Four fingers pull this trigger to shut the jaws of a pistol-grip hook remover. The datum is its pivot, a 3 mm rivet, with the trigger at rest.

- It turns in a housing 8 mm wide inside, with a half-round ceiling whose crown is 5.8 mm above the datum. It swings 27.8 degrees back, and 5 more under load. Pried forward past rest, its top should meet the ceiling.
- Two links, 4.4 mm over their outer faces with 6.8 mm eyes, arrive from ahead, nearly level. They turn on a 3 mm pin 4.6 mm ahead and 4.8 mm below, and pull forward with up to 1,320 N.
- A 1.4 mm wire spring hooks on a 3 mm cross rivet 0.6 mm behind and 22 mm below. Its leg presses forward inside the trigger, 51 mm below. Its 17.8 mm coil is centred 14.9 mm behind and 14.1 mm below.

The fingers pull 100 N, centred 65 mm below. Wet hands, salt water, 200,000 a year.

Fingers want a smooth front, while the links and spring need a hollow, so the trigger is a curved U-channel with its round back forward. I use 1.5 mm 304 sheet, blanked, formed, trimmed, notched and pierced from the sides.

It is 7.6 mm wide, which leaves 0.2 mm of play on each side in the housing. The 4.6 mm inside takes the links with 0.1 mm a side, so each pulls right next to a wall. Each wall bears 660 / (3 × 1.5) = 147 MPa at the pin, against a yield of 230.

A window in the back lets the links in. Beside it the walls run on flat, and keep about 1.5 mm of metal round the pin's holes. Above the window the back continues as a bridge with a mitred top, which is the stop against the ceiling.

The cheeks lean in by 8 degrees above the pivot to clear the half-round ceiling. The channel runs 100 mm down, room for four fingers.

CAD program (CadQuery, mm):

```python
"""Trigger."""

from math import degrees, radians, tan
import cadquery as cq

sheet = 1.5
body_width = 11
nested_width = body_width - 2 * (sheet + 0.2)  # trigger and jaw, with their side play in the body
skirt = 21  # depth of a channel as formed, before it is trimmed
corner = 0.75  # least radius of a trimmed outline
trigger_back = [(-7.6, -9.5), (-11, -50), (-20.5, -100.5)]
trigger_edge = [(6.7, -5), (4.8, -22), (0.7, -51), (-6.2, -81), (-11.8, -95.5)]
mitre = [(-7, 5.2), (-5, 3.2)]  # the open stop: meets the body's back once the spring has taken up the joints' play
cheek_top = [(1.3, 3.2), (6.9, -3.2)]  # falls away, to clear the body's back past the shut place
lean_from, lean = 0.5, 8  # above the pivot the cheeks lean in under that back
window = [(-12, -14.4), (-5.6, -8), (-7.7, -6.4), (-7.7, 3.5), (-12, 3.5)]  # for the links
lobe_rows = [(-10.5, -7.2), (-8, -11.5), (0, -11.5), (3, -7)]  # (z, x of the back): the walls run on flat into the window
cross_rivet = (0.6, -22)
trigger_pin = (-4.6, -4.8)
pivot_hole = 3.1


def at(point):
    return cq.Vector(point[0], 0, point[1])


def u_section(plane, half, crown, bottom):
    """A filled U with its round back at the height crown."""
    return (
        cq.Workplane(plane)
        .moveTo(-half, crown - half)
        .lineTo(-half, bottom)
        .lineTo(half, bottom)
        .lineTo(half, crown - half)
        .threePointArc((0, crown), (-half, crown - half))
        .close()
    )


def trigger_form(inset):
    """The trigger's back is one arc, which runs on past both ends."""
    half = nested_width / 2 - inset
    arc = cq.Edge.makeThreePointArc(*map(at, trigger_back))
    center, radius = arc.arcCenter(), arc.radius()
    start = cq.Plane(origin=at(trigger_back[-1]), xDir=(0, -1, 0), normal=arc.tangentAt(1))
    form = (
        u_section(start, half, -inset, -skirt)
        .revolve(degrees((arc.Length() + 2 * skirt) / radius), (0, radius, 0), (1, radius, 0))
        .rotate(center, center + cq.Vector(0, -1, 0), -0.5)
    )
    rows = [
        u_section(cq.Plane(origin=(0, 0, z), xDir=(0, 1, 0), normal=(0, 0, 1)), half, -x - inset, 0).val()
        for z, x in lobe_rows
    ]
    form = form.union(cq.Workplane(obj=cq.Solid.makeLoft(rows, True)))
    reach = 10
    shift = reach * tan(radians(lean))
    for side in (1, -1):
        wedge = (
            cq.Workplane("YZ", origin=(-50, 0, 0))
            .polyline([
                (side * (half + shift), lean_from - reach),
                (side * (half - shift), lean_from + reach),
                (side * (half + shift), lean_from + reach),
            ])
            .close()
            .extrude(100)
        )
        form = form.cut(wedge)
    return form


def side_plane():
    return cq.Workplane("XZ", origin=(0, nested_width, 0))


def round_corners(prism, points, radii):
    for point, radius in zip(points, radii):
        nearest = cq.selectors.NearestToPointSelector(at(point).toTuple())
        prism = prism.edges("|Y").edges(nearest).fillet(radius)
    return prism


tip = trigger_back[-1]
outline = (
    side_plane()
    .moveTo(*trigger_edge[0])
    .spline(trigger_edge[1:], includeCurrent=True)
    .tangentArcPoint(tip, relative=False)
    .lineTo(tip[0] - 5, tip[1])
    .lineTo(tip[0] - 5, mitre[0][1])
    .lineTo(*mitre[0])
    .lineTo(*mitre[1])
    .lineTo(*cheek_top[0])
    .lineTo(*cheek_top[1])
    .close()
    .extrude(2 * nested_width)
)
outline = round_corners(outline, mitre + cheek_top, (corner, 2, 2.5, 3))

holes = (
    side_plane()
    .pushPoints([(0, 0), trigger_pin, cross_rivet])
    .circle(pivot_hole / 2)
    .extrude(2 * nested_width)
)
opening = side_plane().polyline(window).close().extrude(2 * nested_width)
opening = round_corners(opening, window[1:4], (corner, 2.5, corner))

trigger = (
    trigger_form(0)
    .intersect(outline)
    .cut(trigger_form(sheet))
    .cut(holes)
    .cut(opening)
)

result = trigger
```
